A hand-turned wing screw clamps a sliding leg inside a tubular post of a crawler's front support. The post's wall is too thin for the thread. Design what carries it. Distances are from the post's axis.

- Post: 304 pipe, 26.9 mm outside and 20.3 mm inside, reamed after welding, with a 9 mm hole through the wall.
- The leg, 20 mm thick, slides in the bore; nothing may stand into it.
- The M6 screw, of stainless steel, has 16 mm of thread below its collar. It presses on a flat 8.5 mm from the axis, and must be able to go 2 mm deeper into a seat.
- The screw is worked often, with dirty hands, and helps to hold up about 90 N.
- The joint to the post is permanent. Two per crawler.

A permanent joint to a 304 pipe suggests a weld, so this is a 304 bush, turned from bright bar.

A spigot of 8.9 mm drops into the post's 9 mm hole and centres the bush for welding. It is 2.5 mm long in a wall of 3.3 mm, so it stays clear of the leg. Above it, a collar 12 mm across and 8 mm high sits on the pipe. The pipe curves away under its rim, which leaves room for the weld bead.

The M6 thread runs through both, 10.5 mm in all, where the bare wall would give 3.3 mm. That suits a screw that is worked often. It is drilled and tapped after welding, so heat cannot distort it. Screw and bush are both stainless steel, which can gall and seize, the more so with dirt in the thread. So the screw goes in with anti-seize paste, and is wiped and pasted afresh when it turns stiffly.

The top is 21.45 mm from the axis. With the screw 2 mm deep in a seat its collar is at 22.5 mm, so it still does not touch.

CAD program (CadQuery, mm):

```python
"""Screw boss. z runs outward along the screw, from the pipe's outside, 13.45 mm from the post's axis."""

import cadquery as cq

boss_d = 12
boss_h = 8
boss_hole = 9
boss_spigot = 2.5

boss = cq.Workplane("XY").circle(boss_d / 2).extrude(boss_h).faces(">Z").edges().chamfer(0.5)
spigot = cq.Workplane("XY").circle((boss_hole - 0.1) / 2).extrude(-boss_spigot).faces("<Z").edges().chamfer(0.3)

result = boss.union(spigot).faces(">Z").workplane().hole(6)
```
